The quad's two luggage racks each have a pair of cross bars that stand on the body. Four links must join each pair, so that the bars can't roll and cargo can't drop between them.

Datum is the top of the bars. They are steel box tubes, 25 mm wide and 20 high, with outer corners of 4 mm radius, parallel, with 160 mm between their facing sides. Cases slide over the rack, so nothing may stand above the datum. Room below is free to 40 mm.

Reckon with 0.9 kN in the middle of one link: a quarter of 121 kg of cargo and cases at 3 g. Rain, salt and mud; the racks are coated after they are joined up. 160 a year.

A round tube of 20 mm, set level with the bars, has its top exactly flush with theirs, so cases slide across without a step. The bars' sides are flat only over their middle 12 mm, so a square saw cut at 160 mm leaves a gap at the tube's top and bottom, which opens from 0.5 mm at the bore to 4 mm outside. The weld fills it as a groove and is ground flush on top, so the ends still need no coping and no drilling.

The load gives 0.9 kN × 160 / 4 = 36 N m. With a 2 mm wall the tube has 464 mm³, hence 78 MPa, a third of what S235 stands. The 2 mm wall is also comfortable to weld all round, which shuts the tube against water. Round tube leaves no flat top where mud stays, and a strap hook goes round it easily.

The part in CadQuery (millimetres):

```python
"""Rack rung. It lies along y, z is up, and the origin is in its middle, 10 below the top of the bars."""

import cadquery as cq

PLATE_T = 5
BAY = 90
STAY_YS = (-BAY - PLATE_T / 2, BAY + PLATE_T / 2)
ARM_TUBE = (20, 2)
RACK_BAR = (25, 20, 2, 4)

RACK_BAR_Y = STAY_YS[1]
diameter, wall = ARM_TUBE
end = RACK_BAR_Y - RACK_BAR[0] / 2

result = (
    cq.Workplane("XZ")
    .circle(diameter / 2)
    .circle(diameter / 2 - wall)
    .extrude(end, both=True)
)
```
